A frequency converter in a floating turbine sheds 5 kW into the sea through the hull's own skin, over which its coolant winds in a flat channel. This piece closes one end of that channel. The skin's inside radius is 1,130.95 mm. Thirteen bars, 25.4 mm wide and 6.35 mm high, lie on it along the hull at a pitch of 125 mm round the arc; the two outermost end against this piece, and every other bar between them stops short so that the flow can turn. A curved cover lies on top of the bars, and its edge reaches 17.4 mm past the ends of the outermost two. Hull frames leave 981 mm for the whole 900 mm cooler. Four are needed a year, and they must hold water-based coolant without a leak.

Everything here is welded to the hull's skin, so the piece is S355 too: a strip cut flat and rolled to a radius of 1,130.85 mm, which leaves 0.1 mm to the skin for fit-up.

It has to be as high as the bars, or the cover won't lie down. That makes it 6.35 mm thick. Along the arc it must close all twelve channels and both outer bars: 12 × 125 + 25.4 = 1,525.4 mm, measured at mid-thickness.

The width along the hull comes from the cover's weld. The cover laps it by 17.4 mm, and a 25.4 mm strip leaves a ledge of 8 mm outside that edge, where a fillet weld can seal the joint from above.

The model, in build123d:

```python
"""Keel cooler end."""

import math
from build123d import *

T6 = 6.35
T19 = 19.05
T25 = 25.4
FIT_UP = 0.1  # gap at a welded seam
HULL_R = 1150
HULL_T = T19
INSIDE_R = HULL_R - HULL_T
CHANNELS = 12
CHANNEL_PITCH = 125
CHANNEL_RIB = T25
KEEL_COOLER_L = 900
CUT = Mode.SUBTRACT


def sin(degrees):
    return math.sin(math.radians(degrees))


def cos(degrees):
    return math.cos(math.radians(degrees))


def arc_section(radius, wall, angle=360):
    """The section of a rolled plate, with the middle of its arc on +x."""
    with BuildSketch() as section:
        Circle(radius)
        Circle(radius - wall, mode=CUT)
        if angle < 360:
            Polygon((0, 0), *[(2 * radius * cos(k * angle / 4), 2 * radius * sin(k * angle / 4)) for k in range(-2, 3)], align=None, mode=Mode.INTERSECT)
    return section.sketch


def degrees_of(arc, radius):
    return math.degrees(arc / radius)


COOLER_W = CHANNELS * CHANNEL_PITCH + CHANNEL_RIB
KEEL_COOLER = (INSIDE_R - FIT_UP, KEEL_COOLER_L)


def cooler_end(radius, length):
    with BuildPart() as part:
        extrude(arc_section(radius, T6, degrees_of(COOLER_W, radius - T6 / 2)), CHANNEL_RIB)
    return part.part


result = cooler_end(*KEEL_COOLER)
```
